We want one retaining washer for four places on the running gear, all held by M8 button-head screws with heads 14 mm across, tightened to about 6 kN.

- A 20 mm shaft that ends 0.5 mm inside its ball bearing: press on the inner ring only, which is 28.6 mm across.
- A 16 mm pin: keep a damper's eye, 22 mm across its face, from sliding off.
- A 15 mm wheel post, ending 0.5 mm inside a 20 mm spacer.
- Screws through a nylon wheel, each in a 13.9 mm steel sleeve that fills a 14 mm hole.

One robot takes 14, so 840 a year. Mud and water everywhere.

The bearing sets the outside diameter from both ends. It must exceed 20 mm to reach past the shaft, and stay under 28.6 mm to keep off the seal. At 26 mm it does both, covers the damper's eye and the wheel spacer, and laps 6 mm over the nylon round each sleeve. An ordinary M8 washer, 16 mm across, would land on the shaft's end and clamp nothing.

The 8.5 mm bore centres it on the screw. The bearing's inner ring has a 1 mm corner radius, so it bears only from 22 mm outward. Since the 14 mm head presses inside that, the washer has to bridge about 4 mm without dishing, so it is 4 mm thick. Shear round the head is then 6,000 / (π × 14 × 4) = 34 MPa. Bending, which is what dishes it, counts for more: across a diameter, 6,000 × 4 / π = 7,640 N·mm on (26 − 8.5) × 4² / 6 = 46.7 mm³ gives 164 MPa on average, and about 1.8 times that, 300 MPa, at the bore's edge. Normalised C45 yields at about 300 MPa, so the bore's edge just reaches yield. The whole section gives way only at 1.5 × 46.7 × 300 = 21,000 N·mm, so the washer stays flat, but a thinner one would yield well beyond the edge: at 3 mm the average is already 291 MPa.

C45 bar is turned, drilled and parted, with 0.3 mm chamfers. Both faces are alike, so it can't go on the wrong way round. Tumbled and zinc-plated.

CAD program (OpenSCAD, mm):

```openscad
// End washer.

$fn = 96;

WASHER_T = 4;

bore = 8.5;
outside = 26;
length = WASHER_T;
edge = 0.3;

// Half a section about z, with its four corners chamfered.
module section(r1, r2, h, chamfer) {
    polygon([
        [r1 + chamfer, 0],
        [r2 - chamfer, 0],
        [r2, chamfer],
        [r2, h - chamfer],
        [r2 - chamfer, h],
        [r1 + chamfer, h],
        [r1, h - chamfer],
        [r1, chamfer]
    ]);
}

rotate_extrude()
    section(bore / 2, outside / 2, length, edge);
```
